Two of these stands hold the fixed shaft of the first roller on a machine table, where long aluminium bars come in. The roller turns on its own bearings; the shaft must neither turn nor creep.

From the table's surface, on the stand's centre line:
- Shaft: 20 mm, horizontal, 62 mm up.
- Table: two M8 threads, 20 mm before and behind the shaft's axis, 16 mm deep. Only the top is accessible.
- Bars run 97 mm up, and the widest can reach over the stand's edge.
- Load: up to 400 N downwards if the bar lies at one end of the roller.

Bars arrive by hand and may knock the stand from the front. The room is dry but dusty. Make 120 a year.

A load of 400 N is small for any steel block, so access and clearance decide the shape. I mill it from S235, 36 × 58 mm and 82 mm high, which stays 15 mm below the bars.

The top edges at front and back have 18 mm chamfers, so a bar that comes in low rides up and doesn't catch. The two M8 screws go in from above. Their counterbores are 26 mm deep, which brings the tops of the heads level with the foot of the chamfers, where nothing can strike them. Beside the shaft 2.5 mm of steel remains, enough because the shaft rests on the solid block beneath it.

The 20 mm bore goes straight through. An M5 thread from the top reaches the shaft, and its screw clamps it against turning and sliding. The M5 × 12 hexagon bolt planned for it stands 5.5 mm above the block, where a bar that has ridden up the chamfer catches on its head. It must give way to an M5 × 8 set screw, which ends 2 mm below the top; the block stays as it is.

The part in CadQuery (millimetres):

```python
"""Entry stand."""

import cadquery as cq

SIDES = (-1, 1)
CLEAR = {4: 4.5, 5: 5.5, 6: 6.6, 8: 9, 10: 11, 12: 13.5}
COUNTERBORE = {5: 9.5, 6: 11, 8: 15, 10: 18}
LANE_Z = 62
SHAFT_D = 20
STAND_W, STAND_D, STAND_H, STAND_CHAMFER, STAND_SCREW_Y, STAND_SCREW_SINK = 36, 58, 82, 18, 20, 26


def stand(width, foot):
    """A stand whose foot is so far above the table, with the thread for the shaft's clamp screw in its top."""
    return (
        cq.Workplane("XY", origin=(0, 0, foot))
        .box(width, STAND_D, STAND_H - foot, centered=(True, True, False))
        .faces(">Z").edges("|X").chamfer(STAND_CHAMFER)
        .faces(">Z").workplane(origin=(0, 0, STAND_H))
        .pushPoints([(0, s * STAND_SCREW_Y) for s in SIDES])
        .cboreHole(CLEAR[8], COUNTERBORE[8], STAND_SCREW_SINK)
        .faces(">Z").workplane(origin=(0, 0, STAND_H))
        .hole(5, STAND_H - LANE_Z)
    )


result = (
    stand(STAND_W, 0)
    .faces(">X").workplane(origin=(STAND_W / 2, 0, LANE_Z))
    .hole(SHAFT_D)
)
```
